Between the cargo space and the battery of a delivery robot there is an opening, and this part closes it. It also serves as the cargo floor and carries 20 kg.

Datum: the opening's centre, on the stainless liner's upper face. The opening is 320 mm across and 576 mm long. Eight M4 standoffs end 2 mm above the liner, at x ±171 and y ±90 and ±270. Foam, 6 mm wide and 3 mm thick, goes between liner and hatch, outside the standoffs, to keep spills from the electronics. The liner is 413 mm wide and 655 mm long inside, with its front wall 313 mm from the datum. Below the hatch, 25 mm is free.

Trays slide over it, and it is wiped with disinfectant. It comes off whenever the battery is changed. One per robot, 300 a year.

A floor that is wiped and slid upon should be flat and should not rust, so this is a plain 304 sheet, laser cut, without bends that would collect dirt.

It measures 374 × 620 mm. That covers the opening by 27 mm at the sides and 22 mm at the ends, room for the standoffs and a foam strip outside them. The standoffs carry the load and set the foam's squeeze from 3 to 2 mm, however hard the screws are tightened.

At 1.5 mm thick, 200 N spread over the 342 mm between the standoffs gives about 37 MPa and 3 mm of sag, harmless with 25 mm free below. Eight 4.5 mm holes take the M4 screws, and the corners are rounded by 5 mm. Laser-cut edges are sharp, and hands wipe and lift here, so the outline is broken by 0.4 mm all round, above and below. The screw holes lie inside the foam, which doesn't seal them, so a standing pool could seep past bare screws. Each screw therefore has a sealing washer under its head, 9 mm across and 1.5 mm thick with a bonded EPDM face; a 10 mm screw still reaches 7 mm into its standoff. The button heads then stand 3.7 mm above the sheet, and trays ride over them.

CAD program (build123d, mm):

```python
"""Hatch. The opening's centre is at x = 0, y = 15; z = 0 is the hatch's underside, 2 mm above the liner."""

from build123d import *

CUT = Mode.SUBTRACT
SIDES = (1, -1)
CLEAR = {3: 3.4, 4: 4.5, 5: 5.5, 6: 6.6, 8: 9}
EDGE_BREAK = 0.4  # on cut edges that a hand meets
SHELF_T = 1.5
HATCH = (374, 620)
HATCH_MID = 15
HATCH_SCREWS = [(s * 171, y) for s in SIDES for y in (-255, -75, 105, 285)]


def rounds(points, d, mode=CUT):
    with Locations(*points):
        Circle(d / 2, mode=mode)


with BuildPart() as hatch:
    with BuildSketch():
        with Locations((0, HATCH_MID)):
            RectangleRounded(*HATCH, 5)
        rounds(HATCH_SCREWS, CLEAR[4])  # sealing washers go under the screws' heads
    extrude(amount=SHELF_T)
    chamfer([edge for face in hatch.faces().filter_by(Plane.XY) for edge in face.outer_wire().edges()], EDGE_BREAK)

result = hatch.part
```
